- A floor lamp's pole comes in two halves, which the owner screws together by hand. This piece is the female side, at the top of the lower half.
- It is fixed in a steel tube, 19 mm outside and 17 mm bore, with a sawn end; welding is not possible.
- The upper half brings an M10 × 1.5 stud, 18 mm long, under a Ø19 flange. The first 1.5 mm below the flange has no thread. The thread carries a dry patch of locking compound, which sets when the halves are screwed together and keeps the twist from undoing them.
- The two halves must meet flange to face, in line, with hardly a visible seam.
- Loads: up to 9.5 N m of bending, and about 1 N m of twist when the lamp is swung round.
- Yearly need: 50,000.

The stud's thread stops short of its flange, so a plain tapped hole would jam before the faces meet. A counterbore, Ø11 and 3 mm deep, clears the run-out. About 15 mm of the stud still engages, one and a half diameters.

The piece is turned from free-cutting steel 11SMnPb30, because it is mostly a drilled and tapped hole, and nickel plated. The M10 thread runs right through, so the tap has no blind end to stop at.

- The shank, 24 mm long, is 17.02 mm across as drawn and about 17.2 mm over its fine straight knurl, for a press fit without welding. It leaves 3.5 mm of wall round the thread, and its tapered tip leads it into the tube.
- A flange, Ø19 × 1, stops it on the sawn end and gives the other half a true face. It is flush with the tube, so only a thin line shows.

The part in CadQuery (millimetres):

```python
"""Pole socket."""

import cadquery as cq

PRESS = 0.02
POLE_D = 19
POLE_WALL = 1
FLANGE_T = 1
SHANK_D, SHANK_L = POLE_D - 2 * POLE_WALL + PRESS, 24  # drawn plain; its fine straight knurl stands 0.2 more across
STUD_D = 10
SOCKET_MOUTH_D, SOCKET_MOUTH_H = 11, 3  # clears the thread's run-out


def turned(*profile):
    return cq.Workplane("XZ").polyline(profile).close().revolve(360, (0, 0, 0), (0, 1, 0))


def shank_profile():
    """From the tip of a shank that hangs in the pole's mouth to the top of its flange."""
    shank, tip = SHANK_D / 2, -FLANGE_T - SHANK_L
    return [(0, tip), (shank - 0.6, tip), (shank, tip + 2), (shank, -FLANGE_T), (POLE_D / 2, -FLANGE_T), (POLE_D / 2, 0)]


socket = (
    turned(*shank_profile(), (0, 0))
    .faces(">Z")
    .workplane(origin=(0, 0, 0))
    .cboreHole(STUD_D, SOCKET_MOUTH_D, SOCKET_MOUTH_H)
)

result = socket
```
